- Job: guides the top of a hollow plunger inside its barrel and ends the stroke of a stacker's mast ram. The seal is elsewhere, so oil stands on all sides of this part.
- Plunger: 30 mm outside. Its top face is the datum, tapped M16 to 26 mm deep.
- Barrel: 36 mm bore, sliding 1,200 mm.
- At full stroke the inner end of the barrel's gland meets this part from below. The gland's opening is 31.8 mm there.
- The guiding surface must then still be 45 mm or more from the gland, so that the two hold the barrel straight.
- Up to 8.5 L/min of oil must pass from the plunger into the barrel.
- Pull at the stop: 11.3 kN at 16 MPa.
- Quantity: 600 a year.

One turned piece does the guiding, the stopping and the spacing. Continuously cast ductile iron slides well in a steel barrel and takes the pull at the stop, where grey iron would be brittle.

The guide land is 35.7 mm in the 36 mm bore. It starts 52 mm above the plunger, and below it a 34.5 mm waist acts as the stop tube. The waist's lower face meets the gland on a ring from 31.8 to 34.5 mm, at about 79 MPa.

An M16 stud, 22 mm long, screws into the plunger. An 8 mm oil way runs through the whole part and leaves about 107 mm2 of thread section: 11.3 kN / 107 = 106 MPa. A 6 mm cross hole through the waist lets oil round it, and takes a tommy bar for tightening.

A thread can't be cut right up to the waist: on a plain stud about 3 mm stays without full thread and holds the waist off the plunger by as much. So the stud has a groove against the waist, 4 mm wide and 13 mm in diameter, with 1 mm radii at its root, and the waist seats on the plunger. Round the oil way the groove leaves 82.5 mm2, the weakest section: 11.3 kN / 82.5 = 137 MPa, against a yield of 250 MPa for ductile iron of grade 400-15.

The model, in build123d:

```python
"""Mast piston. Its waist is the stop tube, which keeps the land far from the gland; the cross hole lets oil round it and takes a tommy bar. It goes in with thread lock."""

import math
from build123d import *

X = Vector(1, 0, 0)
MAST_RAM = dict(plunger=30, tube=42, bore=36, head=52, thread=40, piston=35.7, gland_seal=3, foot=(25, 42), plug=14, bevel=0)  # sealed at the gland
STOP_TUBE, PISTON_STUD, OIL_WAY = (34.5, 52, 70), (16, 22), 8  # the mast piston: its waist, the foot of its guide land, its height
STUD_GROOVE = (4, 13, 1)  # the thread runs out in it, so that the waist seats on the plunger: width, diameter, root radius


def edges_of(corners, closed=True):
    """Lines and tangent arcs through corners (u, v) or (u, v, radius)."""
    points, runs, edges = [Vector(c[0], c[1]) for c in corners], [], []
    for k, (p, c) in enumerate(zip(points, corners)):
        if len(c) > 2 and c[2]:
            a, b = (points[k - 1] - p).normalized(), (points[(k + 1) % len(points)] - p).normalized()
            half = math.acos(a.dot(b)) / 2
            runs.append((p + a * (c[2] / math.tan(half)), p + (a + b).normalized() * (c[2] / math.sin(half) - c[2]), p + b * (c[2] / math.tan(half))))
        else:
            runs.append((p,))
    for k, run in enumerate(runs):
        ahead = runs[(k + 1) % len(runs)][0]
        if len(run) == 3:
            edges.append(Edge.make_three_point_arc(*run))
        if (closed or k < len(runs) - 1) and (ahead - run[-1]).length > 1e-6:
            edges.append(Edge.make_line(run[-1], ahead))
    return edges


def sketch(plane, corners):
    face = Face(Wire(edges_of(corners)))
    return plane * (face if face.normal_at().Z > 0 else -face)


def facing(spot, way):
    return Plane(spot, z_dir=way).location


def rounds(d, spots, way, length, mode=Mode.ADD):
    with Locations(*(facing(s, way) for s in spots)):
        Cylinder(d / 2, length, align=(Align.CENTER, Align.CENTER, Align.MIN), mode=mode)


def holes(d, spots, way, depth):
    rounds(d, spots, way, depth, Mode.SUBTRACT)


def turn(profile, mode=Mode.ADD, place=Location()):
    """Revolves corners (radius, z) about the z axis of place."""
    revolve(place * sketch(Plane.XZ, profile), Axis(place), mode=mode)


def make_turned(outside, inside=()):
    """outside runs up the z axis, inside down again; an end that no bore reaches is solid."""
    foot, top = outside[0][1], outside[-1][1]
    hollow = [*inside] if inside and inside[-1][1] == foot else [*inside, (0, inside[-1][1] if inside else top), (0, foot)]
    with BuildPart() as p:
        turn([*outside, *hollow])
    return p.part


def mast_piston_line():
    (waist, land, top), (stud, long), r = STOP_TUBE, PISTON_STUD, MAST_RAM["piston"] / 2
    wide, root, corner = STUD_GROOVE
    return [(stud / 2 - 1.3, -long), (stud / 2, 1.3 - long), (stud / 2, -wide), (root / 2, -wide, corner), (root / 2, 0, corner), (waist / 2, 0), (waist / 2, land - 2), (r, land), (r, top - 1), (r - 1, top)]


with BuildPart() as p:
    add(make_turned(mast_piston_line(), [(OIL_WAY / 2, STOP_TUBE[2]), (OIL_WAY / 2, -PISTON_STUD[1])]))
    holes(6, [(-STOP_TUBE[0] / 2, 0, STOP_TUBE[1] / 2)], X, STOP_TUBE[0])

result = p.part
```
